Design the tread for the drive wheels of a 3.9 kg cleaning robot, which has to grip smooth floors, carpet and the edge of a 20 mm door sill. It sits on an ABS hub 22 mm wide whose diameter falls from 60 mm at the inner face to 59.5 mm at the outer; from the wheel's centre the floor is 35 mm below, the wheel well leaves a radius of 35.8 mm, and walls stand 12.5 mm to either side. Each wheel carries up to 18 N and 0.6 N m, and 600,000 are needed a year.

Grip on a sill edge calls for something that hooks on, while smooth floors call for soft rubber in constant contact. Two rows of 18 blocks stand about 2.4 mm proud of a closed band 2.4 to 2.7 mm thick. The rows are offset by half a pitch, so a block of one row is down while the other row has its gap. The gaps, about 5 mm wide at the rim, let an edge in between the blocks.

The outside diameter is 70 mm, as the axle height demands, and the outer edges are bevelled.

TPU can be injection moulded straight onto the ABS hub and bonds to it. At 0.6 N m the bond sees 20 N over some 4,100 mm², which is next to nothing, so the hub needs no keys. The mould parts between the two rows, and the blocks have draft to both sides.

The part in CadQuery (millimetres):

```python
"""Tyre, about the wheel's centre. Z runs along the axle, toward the hub's outer face."""

import math
import cadquery as cq

DRAFT = 1.0
WHEEL_D = 70
WHEEL_W = 22
HUB_D = 60
TREADS = 18
ARM_TILT = 9.4


def polar(r, angle):
    return r * math.cos(math.radians(angle)), r * math.sin(math.radians(angle))


def spun(*profile, start=0.0, arc=360.0):
    """A profile of (r, z) revolved about Z."""
    solid = cq.Workplane("XZ").polyline(profile).close().revolve(arc, (0, 0), (0, 1))
    return solid.rotate((0, 0, 0), (0, 0, 1), start)


half, r, pitch = WHEEL_W / 2, HUB_D / 2, 360 / TREADS
tyre = spun((r, -half), (r + 2.4, -half), (r + 2.6, 0), (r + 2.4, half), (r - 0.25, half))

wedge = (
    cq.Workplane("XY")
    .polyline([(0, 0), polar(40, -0.29 * pitch), polar(40, 0.29 * pitch)])
    .close()
    .extrude(half, taper=DRAFT)
)
upper = spun(
    (r + 2, 0),
    (WHEEL_D / 2, 0),
    (WHEEL_D / 2 - 0.15, half - 1.5),
    (WHEEL_D / 2 - 1.2, half),
    (r + 2, half),
    start=-0.3 * pitch,
    arc=0.6 * pitch,
).intersect(wedge)
lower = upper.mirror("XY").rotate((0, 0, 0), (0, 0, 1), pitch / 2)

for block in (upper, lower):
    for k in range(TREADS):
        tyre = tyre.union(block.rotate((0, 0, 0), (0, 0, 1), k * pitch + 90 + ARM_TILT))

result = tyre
```
